Needed: 600 small lugs a year, one per pump, to tie the top of a belt guard to the steel oil tank.

The lug stands on the tank's flat, upright back wall. A steel strip from the guard, 25 mm wide and 4 mm thick, passes along the wall and lies on the lug. The strip follows the guard's roof, so it slopes down 7° going away from the wall. One M6 x 12 bolt with a 1.6 mm washer holds it from above; nobody can hold a nut below. Where the bolt's axis meets the strip's underside is 19.6 mm from the wall, 261.4 mm above the tank's bottom edge and 20 mm from the wall's drive-side end.

A 200 N push on the guard's top reaches the lug as up to 220 N along the wall. A hand pressing down may add 200 N vertically.

The strip must lie flat on the lug, or its bolt would bend it. So the lug slopes 7° as the strip does, and its root is sawn at 7° to the square to stand flat on the upright wall for welding. One mitred cut on S235 flat bar does this; nothing is bent.

The bar is 25 x 6 mm and about 32 mm long. It ends 12.5 mm beyond the bolt, level with the strip's outer edge.

An M6 thread runs through the full 6 mm. The bolt has 12 - 4 - 1.6 = 6.4 mm left for it, so it fills the thread.

The bolt is 19.8 mm from the root, along the slope. Pressing down gives 200 x 19.8 / (25 x 6² / 6) = 26 MPa, and the push along the wall 220 x 19.8 / (6 x 25² / 6) = 7 MPa. Both are small for this steel.

The model, in OpenSCAD:

```openscad
// Stay lug, for the guard's strip (the stay). Drawn with its top level: the origin is where the bolt's axis
// meets the strip's underside, and y points away from the wall. On the tank it slopes down 7 degrees that way.

$fn = 96;

TANK_W = 240;
GUARD_T = 1.5;
GUARD_FRONT = -140;
GUARD_BACK = 458;
GUARD_NOSE_R = 95;
GUARD_NOSE_Z = 269;
GUARD_TAIL_R = 80;
GUARD_TAIL_Z = 232;
GUARD_NOSE = [GUARD_FRONT + GUARD_NOSE_R, GUARD_NOSE_Z];
GUARD_TAIL = [GUARD_BACK - GUARD_TAIL_R, GUARD_TAIL_Z];
GUARD_SLOPE = atan2(GUARD_NOSE_Z - GUARD_TAIL_Z, GUARD_TAIL[0] - GUARD_NOSE[0])
    + asin((GUARD_NOSE_R - GUARD_TAIL_R) / norm(GUARD_TAIL - GUARD_NOSE));
STRAP_W = 25;
STRAP_T = 4;
POST_T = 6;
STAY_ALONG = 175;  // the stay's bolt, behind the tank: down the slope from the nose
eps = 0.01;

AT_STAY_Y = GUARD_NOSE[0] + STAY_ALONG * cos(GUARD_SLOPE)
    + (GUARD_NOSE_R - GUARD_T - STRAP_T) * sin(GUARD_SLOPE);

// Where the stay's lug meets the tank's back wall.
function lug_root(z) =
    (TANK_W / 2 - AT_STAY_Y) / cos(GUARD_SLOPE) - z * tan(GUARD_SLOPE);

module lug() {
    difference() {
        rotate([90, 0, 90])
            linear_extrude(STRAP_W, center = true)
                polygon([
                    [lug_root(-POST_T), -POST_T],
                    [STRAP_W / 2, -POST_T],
                    [STRAP_W / 2, 0],
                    [lug_root(0), 0]
                ]);
        translate([0, 0, -POST_T - eps])
            cylinder(d = 6, h = POST_T + 2 * eps);
    }
}

lug();
```
